Each carriage of the dolly needs a fixed locator for its lift-off sill supports.

The supports have a round socket, 48 mm bore and 47 mm deep, with a 1 mm lead-in. Their foot, 55 mm outside, must rest flat on the carriage and carries all of the 9.81 kN. The locator takes only sideways pushes while the car is rolled. A support has to drop on by hand, even when held askew, turn freely to line up with the sill, and lift straight off.

The carriage's top is 8 mm thick, with a 16.4 mm hole on the support's axis. Below it there is a 71 mm wide slot with 22 mm of free height. The joint must be permanent, and the assembly is zinc plated. Quantity: 2,000 a year.

A weld round the base on top would hold the support's foot off its seat. So the spigot has a 16 mm stub that passes through the carriage and is welded underneath. It is 14 mm long and stands 6 mm out below, well inside the 22 mm available.

The body is 47.2 mm across, for 0.8 mm of play in the socket, enough to turn and lift freely. Its height of 45 mm stays 2 mm short of the socket's roof, so the weight goes through the foot.

The lower 25 mm is straight. Above that it tapers by 0.8 mm a side and ends in a 2 mm chamfer, so a support put on askew rights itself before it can wedge. I turn it from S355 bar, which welds well, in one chucking with the stub parted off last.

The part in CadQuery (millimetres):

```python
"""Spigot."""

import cadquery as cq

CARRIAGE_T = 8
SOCKET_D = 48
SPIGOT_D, SPIGOT_H, SPIGOT_LEAD = SOCKET_D - 0.8, 45, 2
TAPER_L, TAPER = 20, 0.8  # a side: a support that is put on askew rights itself before it can wedge
STUB_D = 16
STUB_H = CARRIAGE_T + 6

r = SPIGOT_D / 2
spigot = (
    cq.Workplane("XZ")
    .polyline([(0, 0), (r, 0), (r, SPIGOT_H - TAPER_L), (r - TAPER, SPIGOT_H - SPIGOT_LEAD),
               (r - TAPER - SPIGOT_LEAD, SPIGOT_H), (0, SPIGOT_H)])
    .close()
    .revolve(360, (0, 0, 0), (0, 1, 0))
)
stub = cq.Workplane("XY").circle(STUB_D / 2).extrude(-STUB_H)

result = spigot.union(stub)
```
